This door closes the battery bay in a crawler's belly. Customers open it on site without tools.

1. Datum: the middle of the bay, on the hull's underside.
2. The opening is 119.2 × 71.2 mm with corners of 4 mm, plus a 24 mm round at x = 11, y = ±43.
3. Four bosses with M4 threads stand 2 mm below the hull at x = ±42, y = ±44.5. Thumb screws go into them.
4. A 3 mm sponge gasket, squeezed to 2 mm, seals all round the opening and the bosses. Two sponge pads, 12 × 60 × 6 mm, are glued to the hatch's inside at x = −25 and 47, with their length across; they press the 440 g battery up against its stops.
5. The hull is flat for 60.5 mm to each side. Screw heads 5.7 mm across stand at x = ±69, y = ±28.
6. With its thumb screws it may reach 8 mm below the hull, so that the belly's other screw heads stay the lowest points.
7. The crawler can ground on a stone, with 52 N on the middle.
8. Mud and damp. 150 a year.

A flat plate is enough, because the bosses already set the gasket's squeeze. I cut it by laser from 1.9 mm 5052 aluminium and anodise it against the wet.

The outline laps the opening by 5 mm all round, finger rounds included, which gives the gasket its seat. That makes it 129.2 mm long, and 1.5 mm remains to the hull's screw heads. At the four screws it grows ears 18 mm wide, so that the sponge also runs round each boss. Holes of 4.5 mm leave the thumb screws some play.

With a stone under the middle, 52 N over the 89 mm between the screw rows bends a strip 84 mm wide: 52 × 89 / 4 / 50.5 = 23 MPa, and about 0.2 mm of bow. The gasket's 1 mm of squeeze covers that.

The part in build123d (millimetres):

```python
"""Hatch. Its origin lies on its outer face, 3.9 mm below the datum on the hull's underside; z points up into the bay."""

from build123d import *

M4_CLEAR = 4.5
SHEET = 1.9
BATTERY = (96, 70, 35)
BATTERY_X = -8
BATTERY_PLAY = 0.6
WELL_L = 22
CRADLE_X = BATTERY_X - WELL_L / 2
BAY_R = 4
FINGER_D, FINGER_ROOM = 24, 20
HATCH_LAP = 5
HATCH_EAR = 9
HATCH_SCREWS = (84, 89)


def grid(length, width, x=0, y=0):
    return [(x + i * length / 2, y + j * width / 2) for i in (-1, 1) for j in (-1, 1)]


def corners(shape, *points):
    """The vertices of a sketch that lie nearest to the given points."""
    return [shape.vertices().sort_by_distance((*p, 0))[0] for p in points]


CUT = Mode.SUBTRACT
BAY = (BATTERY[0] + 2 * BATTERY_PLAY + WELL_L, BATTERY[1] + 2 * BATTERY_PLAY)
FINGERS = [(BATTERY_X - CRADLE_X, k * (BATTERY[1] / 2 + FINGER_ROOM - FINGER_D / 2)) for k in (1, -1)]  # room to grip the battery by its sides


def hatch_outline(screw_hole=M4_CLEAR):
    """Its four screws stand along the long sides, beside the battery's pads."""
    width = BAY[1] + 2 * HATCH_LAP
    with BuildSketch() as outline:
        RectangleRounded(BAY[0] + 2 * HATCH_LAP, width, BAY_R + HATCH_LAP)
        with GridLocations(HATCH_SCREWS[0], 0, 2, 1):
            SlotCenterToCenter(HATCH_SCREWS[1], 2 * HATCH_EAR, rotation=90)
        with Locations(*FINGERS):
            Circle(FINGER_D / 2 + HATCH_LAP)
        ears = [point for k in (1, -1) for point in grid(2 * HATCH_EAR, width, k * HATCH_SCREWS[0] / 2)]
        fillet(corners(outline, *ears, *grid(FINGER_D + 2 * HATCH_LAP, width, FINGERS[0][0])), 2)
        with GridLocations(*HATCH_SCREWS, 2, 2):
            Circle(screw_hole / 2, mode=CUT)
    return outline.sketch


with BuildPart() as hatch:
    extrude(hatch_outline(), SHEET)

result = hatch.part
```
